A drone's battery rack stands beside two upright frame tubes. Four of these pieces, two on each upright and 110 mm apart in height, join rack and frame. Measure from the upright's axis.

- The upright is 25 mm in diameter.
- The rack's level tube is 15 mm in diameter with a 1.5 mm wall. Its axis passes 24 mm away, so 4 mm lies between the two surfaces.
- The battery weighs 128 N, centred 79 mm from the uprights' axes. Landings reach 1.8 g.
- Both tubes are weldable aluminium, heat treated after joining.
- The joint is open to rain and pesticide.
- 800 a year.

The battery's moment at 1.8 g is 230 N × 79 mm = 18 N·m. Over 110 mm of height that pulls or pushes each piece with about 83 N, and each also carries 58 N of weight. The load is small; the thin rack tube and the 4 mm gap set the shape.

It is a flat 3 mm plate of 6061, laser-cut, welded in and hardened with the frame. A 25.2 mm half-round seats it on the upright and locates it for welding. The opposite edge is straight, lies 16.5 mm from the axis against the rack tube, and is 70 mm long to spread the load along the 1.5 mm wall.

The plate tapers from that edge back to the upright's sides. Where the tubes are closest, 3.9 mm of plate remains.

The part in CadQuery (millimetres):

```python
"""Rack gusset."""

import cadquery as cq

LEG = (25, 2)
COPE_PLAY = 0.2
GUSSET_L, GUSSET_T, GUSSET_WEB = 70, 3, 4


def gusset(thickness):
    """Round half of the upright, whose axis is the origin, and along the rack's level tube."""
    reach = LEG[0] / 2 + GUSSET_WEB
    upright = cq.Workplane("XY").circle((LEG[0] + COPE_PLAY) / 2).extrude(thickness)
    return (
        cq.Workplane("XY")
        .polyline([
            (0, -reach),
            (reach - GUSSET_T, -GUSSET_L / 2),
            (reach, -GUSSET_L / 2),
            (reach, GUSSET_L / 2),
            (reach - GUSSET_T, GUSSET_L / 2),
            (0, reach),
        ])
        .close()
        .extrude(thickness)
        .cut(upright)
    )


result = gusset(GUSSET_T)
```
